- Front and rear wall of a saw's welded base each have a service window, 430 mm wide, just where the ribs under the deck need support. This piece carries the ribs' ends there.
- Datum: the window's middle and the underside of the deck (12 mm steel). The window's top edge is 16 below it, and must stay free.
- Two ribs, 30 square, lie under the deck, 123 to one side and 249 to the other. On the opposite wall the sides are swapped. The ribs can be cut to suit.
- A one-tonne bar, at worst on the saw's rearmost roller, puts 7.1 kN on the rib end over the window (9.8 kN x 0.77 x 0.94).
- The window panel's two upper M6 screws, 224 to each side and 10 below the deck, come 2.5 through the wall.
- Two per saw, 600 a year.

Flat bar of S235, 40 x 16 mm, is sawn to length and welded in the corner between wall and deck. Its height of 16 fills the space down to the window's edge and takes nothing from the opening.

It is 550 long. The farther rib reaches 264 from the middle, so a half length of 275 catches it whole. As the bar is symmetrical, one piece serves both walls, although the ribs' sides are swapped.

Over the window, 7.1 kN acts 92 from one edge of the opening and 338 from the other, a moment of 513 N m. Welded to the deck, the bar works as a section 28 deep and 40 wide, at about 98 N/mm² (513,000 / 5227).

Two blind holes, 6.6 in diameter and 6 deep, take the tips of the panel's screws. They lie beyond the window's sides, outside the loaded span.

The part in OpenSCAD (millimetres):

```openscad
// Window lintel. Carries the deck ribs' ends over a service window; the panel's upper screws end in its holes.
// z is the height above the floor, with the deck's underside at 438; x = 0 is the window's middle, y = 0 the wall's inner face.

$fn = 96;
eps = 0.01;

CLEAR_6 = 6.6;  // clearance hole for M6
DECK = 450;
DECK_T = 12;
PANEL_Z = 329;
PANEL_HOLES = [for (x = [-224, 224], y = [-99, 99]) [x, y]];
LINTEL_L = 550;
LINTEL_W = 40;
LINTEL_H = 16;
HOLE_DEPTH = 6;

// Blind holes along +y, open at the start points
module holes(d, starts, depth) {
    for (p = starts)
        translate([p.x, p.y - eps, p.z])
            rotate([-90, 0, 0])
                cylinder(d = d, h = depth + eps);
}

difference() {
    translate([-LINTEL_L / 2, 0, DECK - DECK_T - LINTEL_H])
        cube([LINTEL_L, LINTEL_W, LINTEL_H]);
    holes(CLEAR_6, [for (h = PANEL_HOLES) if (h.y > 0) [h.x, 0, PANEL_Z + h.y]], HOLE_DEPTH);
}
```
